We pull hot-stamping foil through a pair of rollers, and this is the gripping surface of the driven one. The foil is thin, up to 250 mm wide, and must not slip or be marked.

The sleeve sits on a steel core, 38.1 mm in diameter and 293 mm long, and must turn with it. The core runs at 30 rpm, and the foil has to move at 75 mm/s or more. A knurled steel roller, 44.45 mm in diameter, presses against it with about 100 N in all; it is sprung, and we place it to suit the diameter you choose. From there it can follow the sleeve inward by only 0.6 mm, before its blocks rest on the release cam. A lever takes it off by about 2.7 mm for threading, and the nip must then be open.

Ordinary workshop air with some oil from machines. 200 a year.

At 30 rpm, 75 mm/s needs a diameter of at least 48 mm. I take 54 mm, which gives 85 mm/s and leaves margin for wear and slip. The knurled roller sets the limit on wear: it follows by 0.6 mm, so it stops pressing when the sleeve is down to 52.8 mm. Renew the sleeve at 53 mm, where it still gives 83 mm/s.

The knurled roller needs something soft to press into, so the sleeve is rubber. NBR stands the oil. Over 289 mm the 100 N is only 0.35 N per millimetre, so the rubber dents by a fraction of a millimetre and the 2.7 mm lift opens the nip fully.

The wall is 7.95 mm. A bore of 38.2 mm would leave 0.1 mm across the diameter for a film of glue, which is to make the two turn together. Extruded rubber tube can't keep to that: its bore can be about 0.8 mm out either way, and its outside 1 mm. Some sleeves would be loose on the core, and the nip would grip unevenly. So order the tube with a bore of 37 mm and an outside of 57 mm, and cut it a little long. Even at 37.8 mm, its widest, the bore is 0.3 mm tight on the core. Push it onto the core wet with glue, and when that has set, trim it to 289 mm and grind it to 54 mm on the core. The model shows the sleeve finished in this way, with its bore stretched to the core's 38.1 mm.

I cut it from extruded tube, so no mould is needed at 200 a year. The sleeve is 4 mm shorter than the core. Centred, it leaves 2 mm bare at each end, and a slightly long cut still stays on the steel.

The part in CadQuery (millimetres):

```python
"""Roller sleeve."""

import cadquery as cq

PLATE_1_2 = 12.7
THROAT_Y = 430
RAIL_Y, CHEEK_Y = THROAT_Y - PLATE_1_2, 105
CHEEK_BACK = CHEEK_Y + PLATE_1_2
ROLLER_D = 54
CORE_D = 38.1
FLANGE_T = 3
END_PLAY = 0.3
SLEEVE_BORE = CORE_D  # as stretched on the core: tube of bore 37 and outside 57, glued on, then trimmed and ground there
ROLLER_Y = CHEEK_BACK + FLANGE_T + END_PLAY
ROLLER_L = RAIL_Y - FLANGE_T - END_PLAY - ROLLER_Y

sleeve = (
    cq.Workplane("XY")
    .workplane(offset=2)
    .circle(ROLLER_D / 2)
    .circle(SLEEVE_BORE / 2)
    .extrude(ROLLER_L - 4)
)

result = sleeve
```
